There's a lump in the way of this gear. It turns on a 1.48 mm pin, but the pin stands on a fixed hood 7 mm across and 3.0 high, with a 3.6 mm boss on top up to 5.8. Heights are from the servo's deck.

Input: a 9-tooth pinion, module 0.4, 10.23 away, at 1.0 to 3.3; the disc below that pinion has its top at 1.0 and may float up 0.2. Output: a 25-tooth wheel, module 0.6, on the same neighbouring axis, at 7.75 to 10.35. Between the two, a pinion 9.2 mm across turns on that axis. This gear needs 42 teeth in and 9 out. Stall forces are 17 N in and 50 N out. The roof's boss above is at 10.55.

Make it light; it is greased for life. 20,000 a year.

The gear has to mesh beside the hood but can only bear on the pin above it, so it takes the shape of a hat. The wheel is the brim, a drum 9.8 across clears the hood, and the output pinion is the crown.

The drum's bore is 7.6, which leaves 0.3 round the hood and a wall of 1.1. Outside, it passes the 9.2 pinion by 0.7. The gear stands on the hood's boss at 5.8 and bears on the pin for the 4.55 above that, less a lead-in of 0.3: 4.25.

The 1.8 mm wheel starts at 1.35, so it still clears the disc when that floats up. PA6-GF30 should carry 50 N on module 0.6 teeth, and a mould with a plain core makes the hollow. Fillets soften the step from brim to drum and the drum's inside corner. The pin's bore is drilled true to the teeth afterwards.

CAD program (CadQuery, mm):

```python
"""Gear 2. Its z = 0 is the wheel's underside, 1.35 above the deck.
DECK and the other named heights count from the base of the servo's case, 17.4 below the deck."""

from math import acos, cos, hypot, pi, radians, sin, sqrt, tan
import cadquery as cq

RIB_DRAFT = 1
LEAD_IN = 0.3
ROOT_R = 0.25
DECK = 17.4
THRUST_HIGH = 0.2
HOOD_BOSS_TOP = 23.2
NYLON_PLAY = (0.03, 0.25)  # backlash once conditioned, and the play under the mating tips in modules
MESH_2 = (0.4, 9, 42, 0.95, 0.45, -0.05, *NYLON_PLAY)  # gear 1 to gear 2
MESH_3 = (0.6, 9, 25, 0.85, 0.35, 0.05, *NYLON_PLAY)  # gear 2 to gear 3
PRESSURE_ANGLE = 20
FACE_1 = 0.8
FACE_2 = 1.8
FACE_3 = 2.6
FACE_4 = 4
WHEEL_GAP, FAST_GAP = 0.3, 0.35  # the second over gear 1, whose rim may float 0.2 and rock 0.06, and gear 2's rock 0.04
PIN_HOLE_D = 1.5
DRUM_D, DRUM_BORE = 9.8, 7.6  # gear 2 stands over the hood like a hat
DRUM_R = 0.6


def centres(mesh):
    return mesh[0] * (mesh[1] + mesh[2]) / 2


GEAR_1_Z = DECK + THRUST_HIGH
GEAR_2_Z = GEAR_1_Z + FACE_1 + FAST_GAP
GEAR_3_Z = GEAR_2_Z + FACE_2 + WHEEL_GAP
DRUM_TOP = WHEEL_4_TOP = GEAR_3_Z + FACE_4
WHEEL_3_Z = WHEEL_4_TOP + WHEEL_GAP
TRAIN_TOP = WHEEL_3_Z + FACE_3


def lean(rise, angle):
    return rise * tan(radians(angle))


def bore(d, depth, mouth=LEAD_IN, angle=0):
    """A hole from z = 0, upward or downward, with a chamfer at its mouth."""
    way = 1 if depth > 0 else -1
    return (
        cq.Workplane("XZ")
        .polyline([(0, 0), (d / 2 + mouth, 0), (d / 2, way * mouth), (d / 2 - lean(abs(depth) - mouth, angle), depth), (0, depth)])
        .close()
        .revolve(360, (0, 0, 0), (0, 1, 0))
    )


def toothed(mesh, side, first):
    """Involute outline of the pinion (side 1) or the wheel (-1); one tooth is centred on the angle first.
    Each root is one full round, tangent to the flanks where the mating tips leave them."""
    module, (addendum, shift, bias, backlash, tip_play), (teeth, mates) = mesh[0], mesh[3:], mesh[1:3][::side]
    alpha, pitch_r, mate_r, step = radians(PRESSURE_ANGLE), module * teeth / 2, module * mates / 2, 2 * pi / teeth
    tip_r, mate_tip = pitch_r + module * (addendum + side * shift), mate_r + module * (addendum - side * shift)
    base_r, root_r = pitch_r * cos(alpha), centres(mesh) - mate_tip - module * tip_play
    start_r = hypot(base_r, centres(mesh) * sin(alpha) - sqrt(mate_tip**2 - (mate_r * cos(alpha)) ** 2))
    thick = module * (pi / 2 + 2 * side * shift * tan(alpha)) - side * bias - backlash / 2
    involute = lambda angle: tan(angle) - angle
    half = lambda r: thick / (2 * pitch_r) + involute(alpha) - involute(acos(base_r / r))
    polar = lambda r, angle: cq.Vector(r * cos(angle), r * sin(angle), 0)
    radii = [start_r + (tip_r - start_r) * t for t in (0, 0.08, 0.3, 0.6, 1)]
    half_gap, slope = step / 2 - half(start_r), acos(base_r / start_r)
    handle = 4 / 3 * (start_r * cos(half_gap) - root_r) / cos(half_gap + slope)  # brings the root's curve down to root_r
    outline = cq.Workplane("XY")
    for k in range(teeth):
        middle = radians(first) + k * step
        rising = [polar(r, middle - half(r)) for r in radii]
        falling = [polar(r, middle + half(r)) for r in reversed(radii)]
        near, far = middle + half(start_r), middle + step - half(start_r)
        outline = (
            outline.spline(rising)
            .threePointArc(polar(tip_r, middle), falling[0])
            .spline(falling)
            .bezier([falling[-1], falling[-1] - polar(handle, near - slope), polar(start_r, far) - polar(handle, far + slope), polar(start_r, far)])
        )
    return outline.close()


def pinion(mesh, toward):
    """A tooth points toward the wheel."""
    return toothed(mesh, 1, toward)


def wheel(mesh, toward):
    """A gap points toward the pinion."""
    return toothed(mesh, -1, toward + 180 / mesh[2])


def circle_at(z):
    """The round edge centred on the axis at z."""
    return cq.selectors.NearestToPointSelector((0, 0, z))


drum = (
    cq.Workplane("XY", origin=(0, 0, FACE_2))
    .circle(DRUM_D / 2)
    .extrude(DRUM_TOP - GEAR_2_Z - FACE_2, taper=RIB_DRAFT)
)
teeth_3 = pinion(MESH_3, 180).extrude(TRAIN_TOP - DRUM_TOP).translate((0, 0, DRUM_TOP - GEAR_2_Z))
pin_hole = bore(PIN_HOLE_D, TRAIN_TOP - HOOD_BOSS_TOP).translate((0, 0, HOOD_BOSS_TOP - GEAR_2_Z))

result = (
    wheel(MESH_2, 180)
    .extrude(FACE_2)
    .union(drum)
    .faces(">Z")
    .edges()
    .fillet(DRUM_R)
    .edges(circle_at(FACE_2))
    .fillet(2 * ROOT_R)
    .union(teeth_3)
    .cut(bore(DRUM_BORE, HOOD_BOSS_TOP - GEAR_2_Z, angle=RIB_DRAFT))
    .edges(circle_at(HOOD_BOSS_TOP - GEAR_2_Z))
    .fillet(2 * ROOT_R)
    .cut(pin_hole)
)
```
